We need the ring that carries the magnets of an outrunner motor and closes their magnetic circuit. Heights are from the motor's mounting face.

Forty magnets are glued inside it with alternating poles. Each is 5.6 mm wide and 1.5 g, and they stand from 13 to 31 with their outer faces on an 87.94 mm circle. The field at the air gap is 1.05 T. An aluminium cap spigot, 88.08 ± 0.011 mm, is pressed in from above and its flange stops at 34; the joint must hold from -10 °C up. The fixed base rim below ends at 10.7 and must never be touched.

The ring turns at up to 5,550 rpm in rain and spray. Its outside may reach 95 mm. Every gram counts. Yearly need: 6,000.

The magnetic flux sets the wall. Each magnet's flux splits in the ring, half toward each neighbour, so a 1.8 mm wall carries 1.05 × 2.8 / 1.8 = 1.6 T. At 1.2 mm it would be asked for 2.5 T, which mild steel cannot carry. A thicker wall would only add mass. Speed matters little: ring and magnets together cause about 9 MPa of hoop stress at 5,550 rpm.

The ring is S235, turned and bored on the end of a seamless tube, parted off and faced in soft jaws. A black coating keeps off rust. The bore is masked, since even 0.02 mm of paint would fill two thirds of the glue line and tighten the press fit by 0.04 mm; the magnets' adhesive is spread over the steel left bare there.

The bore is 88 JS6, which leaves a glue line behind the magnets and at least 0.058 mm of interference on the spigot. A 0.4 mm chamfer leads the spigot in. The ring is 22.5 mm long, from 11.5 to 34. It covers the magnets with 1.5 mm to spare below and stays 0.8 mm above the base rim.

The part in build123d (millimetres):

```python
"""Rotor ring. The magnets' steel return path. z = 0 is its lower end, 11.5 above the motor's mounting face."""

from build123d import *

UP = (Align.CENTER, Align.CENTER, Align.MIN)
LEAD_IN = 0.4  # chamfer at the mouth of every fit
RING_EDGE = 0.2
RING_D = 91.6
RING_BORE = 88
RING_H = 22.5


def circles(part, *places):
    """The part's round edges at these (diameter, z)."""
    return [e for e in part.edges().filter_by(GeomType.CIRCLE) for d, z in places
            if abs(2 * e.radius - d) < 1e-3 and abs(e.arc_center.Z - z) < 1e-3]


with BuildPart() as ring:
    Cylinder(RING_D / 2, RING_H, align=UP)
    Hole(RING_BORE / 2)
    chamfer(circles(ring, (RING_BORE, 0), (RING_BORE, RING_H)), LEAD_IN)
    chamfer(circles(ring, (RING_D, 0), (RING_D, RING_H)), RING_EDGE)

result = ring.part
```
